- Links a toy's front leg to its crank, so that the foot steps. Two per toy, 200,000 a year, the same piece on both sides.
- Datum: crankshaft axis on the toy's mid-plane; distances run outward.
- Crank pin: acetal, greased, 10.4 mm at 18.3, 10.1 at its tip at 32. It circles 3 mm off the shaft, once a second.
- Guide pin: steel, 4 mm, fixed 20 above the shaft, ending at 21.5. It must keep the leg upright, and nothing else stops it from sliding out.
- Apart from these two pins, gearbox and crank end at 18.3.
- A rod runs from the crank to the rear leg. Its rib stands out past 18.5 and comes within 13.7 of the crank pin's axis.
- A belly wall from 21.45 to 22.65, open above, has a 20.2 mm window round the shaft. It must hold the leg in.
- Leg socket: 13 mm round with upright flats 9.4 apart, from 34 to 45, and a 2.6 screw reaching in to 39.
- At the foot, 73 below the crank pin: 70 N in any direction. Pull outward: 90 N.

This piece slides on a crank and on a steel pin while a child may wrench the leg, so it is moulded in acetal: no bushes, and tough enough.

A 13.4 mm sleeve turns on the crank pin, its bore tapering with the pin at 0.2 mm of play. Sideways, 70 x 73 = 5,110 N mm over 144 mm³ gives 35 MPa.

Above it a slot, 4.2 mm wide with 6.6 mm between its end centres, slides on the guide pin; the crank needs 6. The slot is closed on the outside, which traps the guide pin. Fore and aft the pin presses hardest with the crank at the top, 17 mm below it: 70 x 73/17 = 301 N on 3 x 4 mm, or 25 MPa.

The sleeve's foot spreads into a 26 mm disc, 2.5 thick. It is wider than the window, so a pull on the leg lands on the belly wall after 0.45 mm and not on the crank.

The outer end is the key for the leg, with two 2.6 mm cores beside the screw hole to avoid a thick lump.

CAD program (FreeCAD, mm):

```python
"""Front carrier. Its sleeve turns on the crank pin, its disc runs behind the belly wall, and its blind slot slides on the guide pin and shuts it in.

The origin is on the crank pin's axis, not the shaft's, at the toy's mid-plane. z (UP in the code) runs outward, and y runs up.
"""

import math
import FreeCAD as App
import Part
from FreeCAD import Vector

UP = Vector(0, 0, 1)
SIDES = (1, -1)  # above and below the screw hole
WALL = 2.0
RIB = 1.5
DRAFT = 0.6
PILOT_D = 2.0
FLOOR = 2.0
LEG_Y = 47
THROW = 3
GUIDE_RISE = 20
PLAY = 0.2
CARRIER_Y = 18.5
CRANK_PIN_D = 10.4
CRANK_PIN_END = 32
STUB_D = 13
KEY_AF = 9.4
KEY_Y = 34
KEY_CORE_D = 2.6
KEY_CORE_R = 3.7
STUB_END = LEG_Y - FLOOR
CARRIER_T, CARRIER_W, CARRIER_DISC_D, SLEEVE_D = 2.5, 13, 26, 13.4  # front carrier
GUIDE_D = 4
GUIDE_L = 43


def slope(degrees):
    return math.tan(math.radians(degrees))


def post(start, way, d, length, draft=DRAFT):
    """A round boss or hole, d across at its start, that widens by the draft along its way."""
    return Part.makeCone(d / 2, d / 2 + length * slope(draft), length, start, way)


def lead_in(mouth, way, d, size=0.3):
    """The chamfer at the mouth of a hole that goes in along way."""
    return post(mouth + way * (size + 0.1), way * -1, d - 0.2, size + 0.1, 45)


def pilot(mouth, way, depth, d=PILOT_D):
    """The drafted hole in which a tapping screw forms its thread."""
    return post(mouth, way, d + 0.1, depth, -DRAFT).fuse(lead_in(mouth, way, d + 0.1))


def bore(mouth, way, depth, d):
    """A drafted hole for an axle, d across at its far end."""
    wide = d + 2 * depth * slope(DRAFT)
    entry = Part.makeCone(wide / 2 + 0.3, wide / 2, 0.3, mouth, way)
    return entry.fuse(Part.makeCone(wide / 2, d / 2, depth - 0.3, mouth + way * 0.3, way))


def stub(start, bore_to):
    """The cored key of a carrier, with its two flats, which the leg is screwed to."""
    length = STUB_END - start
    low, high = KEY_AF / 2, KEY_AF / 2 - length * slope(DRAFT)
    flats = Part.Face(Part.makePolygon([
        Vector(-low, -STUB_D, start),
        Vector(low, -STUB_D, start),
        Vector(high, -STUB_D, STUB_END),
        Vector(-high, -STUB_D, STUB_END),
        Vector(-low, -STUB_D, start),
    ])).extrude(Vector(0, 2 * STUB_D, 0))
    hub = post(Vector(0, 0, start), UP, STUB_D, length, -DRAFT).common(flats)
    hub = hub.makeChamfer(0.4, [e for e in hub.Edges if e.CenterOfMass.z > STUB_END - 0.01])
    for s in SIDES:
        hub = hub.cut(post(Vector(0, s * KEY_CORE_R, bore_to + WALL), UP, KEY_CORE_D, STUB_END - bore_to))
    return hub


def hip_pilot(bore_to):
    return pilot(Vector(0, 0, STUB_END), UP * -1, STUB_END - bore_to + 1)


def crank_pin_bore():
    return bore(Vector(0, 0, CARRIER_Y), UP, CRANK_PIN_END + 0.3 - CARRIER_Y, CRANK_PIN_D + PLAY - 2 * (CRANK_PIN_END - CARRIER_Y) * slope(DRAFT))


def lever_outline(start, root_d, tip_d, length):
    """A round root, and a round tip that far along y, with straight flanks between them."""
    lean = math.asin((root_d - tip_d) / 2 / length)
    across, up = math.cos(lean), math.sin(lean)
    root_right = start + Vector(root_d / 2 * across, root_d / 2 * up, 0)
    root_left = start + Vector(-root_d / 2 * across, root_d / 2 * up, 0)
    tip_right = start + Vector(tip_d / 2 * across, length + tip_d / 2 * up, 0)
    tip_left = start + Vector(-tip_d / 2 * across, length + tip_d / 2 * up, 0)
    return Part.Wire([
        Part.LineSegment(root_right, tip_right).toShape(),
        Part.Arc(tip_right, start + Vector(0, length + tip_d / 2, 0), tip_left).toShape(),
        Part.LineSegment(tip_left, root_left).toShape(),
        Part.Arc(root_left, start + Vector(0, -root_d / 2, 0), root_right).toShape(),
    ])


def slot(stroke, d, top):
    """A drafted slot around the guide pin's travel, d wide at the carrier's inner face."""
    y = GUIDE_RISE - stroke / 2
    top_d = d - 2 * (top - CARRIER_Y) * slope(DRAFT)
    return Part.makeLoft([
        lever_outline(Vector(0, y, CARRIER_Y), d, d, stroke),
        lever_outline(Vector(0, y, top), top_d, top_d, stroke),
    ], True, True)


stroke, floor = 2 * THROW + 0.6, GUIDE_L / 2 + 0.3
outline = lever_outline(Vector(0, 0, CARRIER_Y), CARRIER_DISC_D, CARRIER_W, GUIDE_RISE + 2)
carrier = Part.Face(outline).extrude(UP * CARRIER_T)
carrier = carrier.fuse(slot(stroke, GUIDE_D + PLAY + 2 * WALL, floor + RIB)).removeSplitter()
carrier = carrier.cut(slot(stroke, GUIDE_D + PLAY, floor))
carrier = carrier.fuse(post(Vector(0, 0, CARRIER_Y + CARRIER_T), UP, SLEEVE_D, KEY_Y - CARRIER_Y - CARRIER_T, -DRAFT))
carrier = carrier.fuse(stub(KEY_Y, CRANK_PIN_END + 0.3)).removeSplitter()
carrier = carrier.cut(crank_pin_bore()).cut(hip_pilot(CRANK_PIN_END))

result = carrier.removeSplitter()
Part.show(result)
```
